Design the joint between the two tubes of a garden stake that carries a wind wheel. Buyers assemble it by hand; the stake comes in two lengths so that it packs small.

- Both tubes are rigid plastic, 7 ± 0.04 mm outside, 3 mm inside, on one vertical axis.
- From the joint's centre, the lower tube ends at −0.75 mm and the upper one starts at +0.75 mm.
- The hand may press down on the joint itself with 100 N to plant the stake.
- A gust puts 3.6 N sideways on the upper tube's load, 129 mm above the centre.
- Friction alone must keep the upper tube from turning, so that the wheel holds its heading.

Outdoor use, rain included. 500,000 a year.

Hand assembly and a firm heading pull against each other: the grip has to be tight, yet easy to seat. Each socket has three flats, 0.1 mm tight on the tube, with lobes between them that stay clear. The wall then bends and need not stretch, as a round bore's would.

I mould it in polypropylene, lying flat over two opposed cores. The outside is 9.2 mm and the length 41 mm, which gives each tube 19.75 mm of socket. Both mouths open to 7.6 mm as lead-ins.

A 1.5 mm stop in the middle separates the tubes. Its 6 mm hole lets the cores meet and leaves a ledge 0.5 mm wide under each tube wall. The 100 N push puts about 10 MPa on it.

The gust's moment is 3.6 × 129 = 464 N·mm. Even on the thin section through the lobes, taken as a 7.5 mm bore, that is only 11 MPa.

CAD program (CadQuery, mm):

```python
"""Coupler."""

import math
import cadquery as cq

DRAFT = 0.6
TUBE_D = 7
SOCKET_D = 9.2  # outside of the coupler
GRIP, GRIP_FLATS, GRIP_LOBE_R, GRIP_LEAD = 0.1, 3, 3.15, 3  # a socket: interference, flats, radius between them, lead-in
MOUTH_D, STOP_BORE = 7.6, 6  # at a socket's mouth and beyond its ledge
COUPLER_L = 41
COUPLER_STOP = 1.5
SLOPE = math.tan(math.radians(DRAFT))


def socket(depth, beyond):
    """The room for a tube's end, from the mouth at z = 0. Three undrafted flats grip the tube, and the lobes between
    them stay clear of it, so the wall bends and need not stretch. A smaller bore goes on beyond the ledge."""
    grip, stop = (TUBE_D - GRIP) / 2, STOP_BORE / 2
    lobed = (
        cq.Workplane("XY")
        .polygon(GRIP_FLATS, 2 * grip / math.cos(math.pi / GRIP_FLATS))
        .extrude(depth)
        .edges("|Z")
        .fillet(GRIP_LOBE_R)
        .rotate((0, 0, 0), (0, 0, 1), 90)
    )
    bore = (
        cq.Workplane("XZ")
        .polyline([(0, 0), (MOUTH_D / 2, 0), (grip - GRIP / 2, GRIP_LEAD), (stop, GRIP_LEAD), (stop, depth),
                   (stop - SLOPE * beyond, depth + beyond), (0, depth + beyond)])
        .close()
        .revolve(360, (0, 0, 0), (0, 1, 0))
    )
    return lobed.union(bore)


coupler = (
    cq.Workplane("XY")
    .circle(SOCKET_D / 2)
    .extrude(-COUPLER_L / 2)
    .cut(socket((COUPLER_L - COUPLER_STOP) / 2, COUPLER_STOP).translate((0, 0, -COUPLER_L / 2)))
    .mirror("XY", union=True)
)

result = coupler
```
